The boat's battery stands on edge and is lifted out by hand after every trip. Its foot needs a firm holder, 100 a year.

Datum: the middle of the battery's place, x across the boat, y aft, z up from the mounting pad. The pad is 120 × 46 mm, 8 mm above the hull floor, with M4 threads at x ±50, y ±13. The battery is 216 mm (x) × 54 mm (y) × 190 mm high and weighs 4.2 kg. It stands on a 5 mm soft mat. A separate block 12 mm wide fills each end.

Two 20 mm webbing straps at x ±72 pass under the holder and over the battery; each is fixed from below by an M3 screw. The battery's upper part is guided elsewhere.

A bulkhead stands 33 mm ahead of the datum. The compartment is damp, and the boat rolls and is carried at a tilt.

A channel is enough, because the end blocks and straps do the rest. I laser-cut it from 2 mm 5052 aluminium, which stands damp, and bend it twice. At 100 a year this needs no tooling.

Inside it is 55 mm wide, 0.5 mm clear of the battery on each side. Outside it is 59 mm, so it stops 3.5 mm short of the bulkhead. The length is 241 mm: the battery, 1 mm of play and two 12 mm blocks.

The sides are 24 mm high. Above the floor and mat they hold the lowest 17 mm of the battery, yet it still drops in easily.

Four 4.5 mm holes match the pad. Two 4.2 mm holes at x ±72 take clinch nuts for the strap screws. There the tray overhangs the pad, so the webbing passes freely beneath it.

CAD program (FreeCAD, mm):

```python
"""Battery tray."""

import FreeCAD as App
import Part
from FreeCAD import Vector

SIDES = (1, -1)  # port, starboard
CLEAR = {3: 3.4, 4: 4.5, 5: 5.5, 6: 6.6}  # ISO 273 clearance holes
SHEET, BEND_R = 2, 2.5  # trays
BATTERY = (216, 54, 190)
BATTERY_HOLES = (100, 26)
BATTERY_LIP = 24
STRAP_X = 72
BATTERY_TRAY_W = BATTERY[1] + 1 + 2 * SHEET
CHOCK_W = 12
BATTERY_TRAY_L = BATTERY[0] + 1 + 2 * CHOCK_W
POST_HOLE = 4.2


def rods(d, z0, z1, at=((0, 0),)):
    return [Part.makeCylinder(d / 2, z1 - z0, Vector(x, y, z0)) for x, y in at]


def block(xs, ys, zs, r):
    """Box with its two lower edges along X rounded."""
    box = Part.makeBox(xs[1] - xs[0], ys[1] - ys[0], zs[1] - zs[0], Vector(xs[0], ys[0], zs[0]))
    middle = sum(xs) / 2
    bends = [
        e for e in box.Edges
        if abs(e.CenterOfMass.x - middle) < 1e-6 and abs(e.CenterOfMass.z - zs[0]) < 1e-6
    ]
    return box.makeFillet(r, bends)


def span(size, middle=0):
    return middle - size / 2, middle + size / 2


def corners(w, h, x=0, y=0):
    return [(x + s * w / 2, y + t * h / 2) for s in SIDES for t in SIDES]


STRAP_SCREWS = [(s * STRAP_X, 0) for s in SIDES]

tray = block(span(BATTERY_TRAY_L), span(BATTERY_TRAY_W), (0, BATTERY_LIP), BEND_R + SHEET)
tray = tray.cut(block(span(BATTERY_TRAY_L), span(BATTERY_TRAY_W - 2 * SHEET), (SHEET, BATTERY_LIP + 1), BEND_R))
tray = tray.cut(rods(CLEAR[4], 0, SHEET, corners(*BATTERY_HOLES)))
tray = tray.cut(rods(POST_HOLE, 0, SHEET, STRAP_SCREWS))  # M3 clinch nuts

result = tray.removeSplitter()
Part.show(result)
```
